A spraying drone's splayed legs are tied together near the ground by short rails, and this fitting joins a rail's end to a leg. The leg is a 22 mm carbon tube that runs straight through; the rail is a 16 mm carbon tube that leaves it square, the two axes crossing. In a hard landing the joint carries about 155 N across the leg and 50 N along it, and the fitter must be able to slide and turn it on the leg before fixing it. It gets splashed with mud and pesticide; with four on each machine, 800 are needed a year.

Drilling a thin carbon leg would weaken it, so the tee grips both tubes by pinching. It is milled from 6061 in three set-ups, slit, then drilled and tapped.

The ring on the leg is 23 mm long with a 2.5 mm wall. Its lug is split by a 1.5 mm slot, and one M3 screw closes it. Until then the tee slides and turns freely; afterwards friction holds the 50 N along the leg.

The rail's socket starts 14 mm from the leg's axis, leaving 3 mm of metal between the two bores. It is 26 mm deep, more than one and a half tube diameters, so the side load does not rock the rail. A saw slit from the mouth and a second M3 screw, 5 mm in, close it.

The two lugs point to opposite sides, so the screws do not crowd each other. The socket's mouth has a small chamfer to lead the tube in.

The model, in CadQuery:

```python
"""Rail tee."""

import math
import cadquery as cq

CLEAR = {3: 3.4, 4: 4.5, 5: 5.5}
CORNER_R = 4.25  # inside corners, for an 8 mm cutter
LUG_H = 6
LUG_OUT = 8.5
LUG_SCREW = 4.5
LEG_D = 22
BOOM_D = 16
TEE_WALL, TEE_SEAT, TEE_DEPTH, TEE_SLIT, TEE_SCREW = 2.5, 3, 26, 1.5, 5
SAW_D = 32
SAW_RUN = 12


def tube_socket(d, z0, z1, keel):
    """A slit socket along z from its seat z0 to its mouth z1, with the pinch lug toward -y; under a short lug it is cut back to the keel."""
    r = d / 2 + TEE_WALL
    corner_y = -math.sqrt(r**2 - LUG_H**2)
    socket = (
        cq.Workplane("XY", origin=(0, 0, z0))
        .circle(r)
        .extrude(z1 - z0)
        .moveTo(0, -(r + LUG_OUT) / 2)
        .rect(2 * LUG_H, r + LUG_OUT)
        .extrude(z1 - z0)
    )
    # The corners where the lug leaves its sleeve.
    socket = (
        socket.edges("|Z")
        .filter(lambda e: abs(e.Center().y - corner_y) < 1e-4)
        .fillet(CORNER_R)
    )
    under_lug = (
        cq.Workplane("YZ")
        .moveTo(-keel - 20, z1 - 2 * TEE_SCREW - 30)
        .rect(40, 60)
        .extrude(r, both=True)
        .edges("|X")
        .fillet(CORNER_R)
    )
    bore = cq.Workplane("XY", origin=(0, 0, z0)).circle(d / 2).extrude(z1 - z0)
    socket = (
        socket.cut(under_lug)
        .cut(bore)
        .faces(">Z")
        .edges("%CIRCLE")
        .filter(lambda e: abs(e.radius() - d / 2) < 1e-4)
        .chamfer(0.5)
    )
    slit = (
        cq.Workplane("YZ")
        .moveTo(saw_line(d), z1 - SAW_RUN / 2)
        .slot2D(SAW_RUN + SAW_D, SAW_D, 90)
        .extrude(TEE_SLIT / 2, both=True)
    )
    screw = cq.Workplane("YZ", origin=(0, -r - LUG_SCREW, z1 - TEE_SCREW))
    return (
        socket.cut(slit)
        .cut(screw.circle(CLEAR[3] / 2).extrude(r))
        .cut(screw.circle(3 / 2).extrude(-r))
    )


def saw_line(d):
    """Where the slitting saw's centre passes, so that it breaks into a bore of d."""
    return -(d / 2 - 1 + SAW_D / 2)


run = LEG_D
branch = BOOM_D

seat = run / 2 + TEE_SEAT
length = branch / 2 + TEE_WALL + 1  # half the length
r = run / 2 + TEE_WALL  # also half the width
corner_y = math.sqrt(r**2 - LUG_H**2)

fitting = (
    cq.Workplane("YZ")
    .moveTo(-r, 0)
    .lineTo(-r, seat)
    .lineTo(r, seat)
    .lineTo(r, LUG_H)
    .lineTo(r + LUG_OUT, LUG_H)
    .lineTo(r + LUG_OUT, -LUG_H)
    .lineTo(corner_y, -LUG_H)
    .threePointArc((0, -r), (-r, 0))
    .close()
    .extrude(length, both=True)
    .edges("|X")
    .edges(cq.selectors.NearestToPointSelector((0, corner_y, -LUG_H)))
    .fillet(CORNER_R)
)
bore = cq.Workplane("YZ").circle(run / 2).extrude(length, both=True)
slit = cq.Workplane("YZ").moveTo(r, 0).rect(2 * r, TEE_SLIT).extrude(length, both=True)
screw = cq.Workplane("XY", origin=(0, r + LUG_SCREW, 0))

result = (
    fitting.cut(bore)
    .cut(slit)
    .cut(screw.circle(CLEAR[3] / 2).extrude(seat))
    .cut(screw.circle(3 / 2).extrude(-seat))
    .union(tube_socket(branch, seat, seat + TEE_DEPTH, r))
)
```
